Front cover for an 8 mm bore air cylinder: it seals the bore, guides the rod, stops the piston and centres the cylinder on a machine plate. Datum: the body's front face.

- Inward, the aluminium body has an 11 mm seat 3 mm deep, then an M9.5 × 0.5 thread to 7.35 mm and a 9 mm core hole to 8.2 mm.
- Outward, the plate is 3 mm thick and has an 11 mm hole through it.
- The rod is 4.94 mm stainless steel; 1 N of side force acts at its tip.
- Seals: rod seal 5 × 7.6 × 1.6 mm, O-ring 9 × 1 mm.
- A flat metal disc, 7.6 mm across, strikes the cover at 7.1 mm depth with 885 N.
- A 1 mm air drilling enters at 6.2 to 7.2 mm, and its air must reach the piston even at the stop.
- Fitters remove the cover with a spanner.
- 5,000 a year; proof 1.05 MPa.

An 11 mm boss has to stand out of an 11 mm seat, which leaves no place for a retaining ring in front. The cover therefore screws in. Brass C360 makes a clean fine thread in aluminium and is a good bare bearing for a stainless rod.

The rod seal sits far out, in the boss, so that 7 mm of unbroken guide lies behind it. The O-ring lies on the 10.92 mm pilot, outside the thread. About 2.2 mm of full thread gives roughly 31 mm² in shear, or 29 MPa at 885 N.

The nose narrows to 7 mm under the air drilling, and a slot across it, 1.5 mm wide and 0.4 mm deep, feeds the seated piston. Two flats on the boss, 9.5 mm apart, take the spanner and still leave 0.95 mm of wall round the rod seal. Thread, pilot, boss and guide are turned in one chucking, so the rod runs true to the seat.

The model, in OpenSCAD:

```openscad
// Cover 8, drawn from its nose at z = 0, with +z outward; the body's front face lies at z = 7.1.

$fn = 96;
eps = 0.01;

SEAT_PLAY = 0.08;  // on the diameter, off the cover; anodising takes up to 0.05 of it
NICK = 0.1;  // broken edges of seating faces and seal grooves
BREAK = 0.2;  // small chamfers
LEAD = 0.3;  // lead-in chamfers
CORD = 1;  // cover O-rings
CORD_DEPTH = 0.8;  // their grooves: 20% squeeze, 76% fill
CORD_WIDTH = 1.3;
ROD_SEAL_T = 1.6;
SEAL_SIDE_PLAY = 0.2;  // a moving seal in its groove
ROD_SEAL_W = ROD_SEAL_T + SEAL_SIDE_PLAY;

// The 8 mm bore.
BORE = 8;
// body
SEAT_D = 11;  // pilots the boss and seals on its O-ring; the cover is screwed down on its floor
SEAT_DEPTH = 3;
CORD_SEAT = SEAT_D;
THREAD = 9.5;  // M9.5 x 0.5 for the cover; its 9 mm core takes a fitting sleeve round the piston seal
THREAD_PITCH = 0.5;
// cover, from its nose
COVER_DEPTH = 7.1;
NOSE_D = 7;  // relief under the front port, and the front stop
NOSE = 0.5;
VENT_W = 1.5;  // a slot across the nose lets the air onto a seated piston
VENT_DEPTH = 0.4;
SHOULDER = COVER_DEPTH - SEAT_DEPTH;
RELIEF_D = 8.8;  // between thread and shoulder
RELIEF = 2 * THREAD_PITCH;
BOSS_D = SEAT_D;  // centring boss
BOSS_H = 3;
BOSS_FLATS = 9.5;
BOSS_FLATS_LENGTH = 2.4;
COVER_LENGTH = COVER_DEPTH + BOSS_H;
CORD_Z = SHOULDER + 0.8;
ROD_SEAL_D = 7.6;
ROD_SEAL_Z = 7.5;
// rod
ROD = 5;

// sizes that follow from the above
PLUG_D = CORD_SEAT - SEAT_PLAY;
CORD_ROOT = CORD_SEAT - 2 * CORD_DEPTH;

// A male thread starts with a chamfer down to its root.
function tip_chamfer(pitch) = round(10 * (0.65 * pitch + 0.04)) / 10;

// The guide bore, the rod seal's groove with its edges broken, and the O-ring's groove.
module cover_grooves() {
    rotate_extrude() {
        polygon([
            [0, -eps],
            [ROD / 2 + LEAD + eps, -eps],
            [ROD / 2, LEAD],
            [ROD / 2, ROD_SEAL_Z - NICK],
            [ROD / 2 + NICK, ROD_SEAL_Z],
            [ROD_SEAL_D / 2, ROD_SEAL_Z],
            [ROD_SEAL_D / 2, ROD_SEAL_Z + ROD_SEAL_W],
            [ROD / 2 + NICK, ROD_SEAL_Z + ROD_SEAL_W],
            [ROD / 2, ROD_SEAL_Z + ROD_SEAL_W + NICK],
            [ROD / 2, COVER_LENGTH - BREAK],
            [ROD / 2 + BREAK + eps, COVER_LENGTH + eps],
            [0, COVER_LENGTH + eps]
        ]);
        translate([CORD_ROOT / 2, CORD_Z])
            square([CORD, CORD_WIDTH]);
    }
}

module cover_body() {
    tip = tip_chamfer(THREAD_PITCH);
    rotate_extrude()
        polygon([
            [0, 0],
            [NOSE_D / 2 - BREAK, 0],
            [NOSE_D / 2, BREAK],
            [NOSE_D / 2, NOSE],
            [THREAD / 2 - tip, NOSE],
            [THREAD / 2, NOSE + tip],
            [THREAD / 2, SHOULDER - RELIEF],
            [RELIEF_D / 2, SHOULDER - RELIEF],
            [RELIEF_D / 2, SHOULDER],
            [PLUG_D / 2 - NICK, SHOULDER],
            [PLUG_D / 2, SHOULDER + NICK],
            [PLUG_D / 2, COVER_DEPTH],
            [BOSS_D / 2, COVER_DEPTH],
            [BOSS_D / 2, COVER_LENGTH - LEAD],
            [BOSS_D / 2 - LEAD, COVER_LENGTH],
            [0, COVER_LENGTH]
        ]);
}

difference() {
    cover_body();
    cover_grooves();
    translate([-BORE / 2, -VENT_W / 2, -eps])
        cube([BORE, VENT_W, VENT_DEPTH + eps]);
    for (a = [0, 180])  // spanner flats
        rotate([0, 0, a])
            translate([BOSS_FLATS / 2, -BOSS_D / 2, COVER_LENGTH - BOSS_FLATS_LENGTH])
                cube([BOSS_D, BOSS_D, BOSS_FLATS_LENGTH + eps]);
}
```
